Background: an air cylinder slows down at the end of its stroke by forcing trapped air past an adjustable needle. A fitter sets it with a screwdriver from outside.

The needle sits in a stepped hole; depths are from the cover's side face:
- 12 mm bore to 15.5, then M10 x 1 to 32.5, then 9 mm bore to 39
- At 39 a 5 mm outlet begins; its edge is the seat
- Air enters from the side at 36, through a 4 mm hole
- A snap ring's inner face, at 2.5, must stop the needle from being screwed out
- An O-ring of 9.5 x 1.5 mm seals it in the 12 mm bore

It needs about three turns from shut to open, may not stand out of the face, and must hold its setting. Pressure reaches 17.2 bar. Volume: 600 a year.

Fine control comes from a slim cone on a fine thread. The cone narrows from 6.5 to 2.5 mm over 8 mm and meets the seat's edge where it is 5 mm across. Three turns back, it is 3.5 mm across at the seat and leaves about 10 mm². That is less than the 12.6 mm² inlet, so the needle governs the flow over its whole range.

The head is 11.9 mm across. Fully open, it rests on the snap ring; shut, it still has 1 mm to the bottom of its bore, so the cone closes first. A groove 9.6 mm across squeezes the O-ring by a fifth, and the ring's friction holds the setting.

A neck of 8.4 mm gives the threading tool room behind the head. The screwdriver slot is 1.5 wide and 2 deep.

All of it is small turned work, so free-cutting steel suits. The slot is milled, and nickel plating keeps rust off.

CAD program (FreeCAD, mm):

```python
"""Cushion needle. z = 0 is the slotted end."""

import FreeCAD as App
import Part
from FreeCAD import Vector

EDGE = 0.4
VALVE_BORE = 12
NEEDLE_D = 10
NEEDLE_HEAD_D, NEEDLE_HEAD_L = VALVE_BORE - 0.1, 9
NEEDLE_GROOVE_D, NEEDLE_GROOVE_AT, NEEDLE_GROOVE_W = 9.6, 4.5, 2
NEEDLE_NECK_D, NEEDLE_NECK_L, NEEDLE_THREAD_TO, NEEDLE_CHAMFER = 8.4, 2, 25, 0.8
STEM_D, TIP_D, CONE_AT, CONE_L = 6.5, 2.5, 30.5, 8
SLOT_W, SLOT_DEPTH = 1.5, 2


def rod(d, z, top):
    """A round piece of one diameter from z to top."""
    return Part.makeCylinder(d / 2, top - z, Vector(0, 0, z))


def taper(d, top_d, z, length):
    """A cone that rises from z."""
    return Part.makeCone(d / 2, top_d / 2, length, Vector(0, 0, z))


groove_top = NEEDLE_GROOVE_AT + NEEDLE_GROOVE_W
neck_top = NEEDLE_HEAD_L + NEEDLE_NECK_L

needle = rod(NEEDLE_HEAD_D, 0, NEEDLE_GROOVE_AT).multiFuse([
    rod(NEEDLE_GROOVE_D, NEEDLE_GROOVE_AT, groove_top),
    rod(NEEDLE_HEAD_D, groove_top, NEEDLE_HEAD_L - EDGE),
    taper(NEEDLE_HEAD_D, NEEDLE_HEAD_D - 2 * EDGE, NEEDLE_HEAD_L - EDGE, EDGE),
    rod(NEEDLE_NECK_D, NEEDLE_HEAD_L, neck_top),
    rod(NEEDLE_D, neck_top, NEEDLE_THREAD_TO - NEEDLE_CHAMFER),
    taper(NEEDLE_D, NEEDLE_D - 2 * NEEDLE_CHAMFER, NEEDLE_THREAD_TO - NEEDLE_CHAMFER, NEEDLE_CHAMFER),
    rod(STEM_D, NEEDLE_THREAD_TO, CONE_AT),
    taper(STEM_D, TIP_D, CONE_AT, CONE_L),
]).removeSplitter()

slot = Part.makeBox(VALVE_BORE, SLOT_W, SLOT_DEPTH, Vector(-VALVE_BORE / 2, -SLOT_W / 2, 0))

result = needle.cut(slot)
Part.show(result)
```
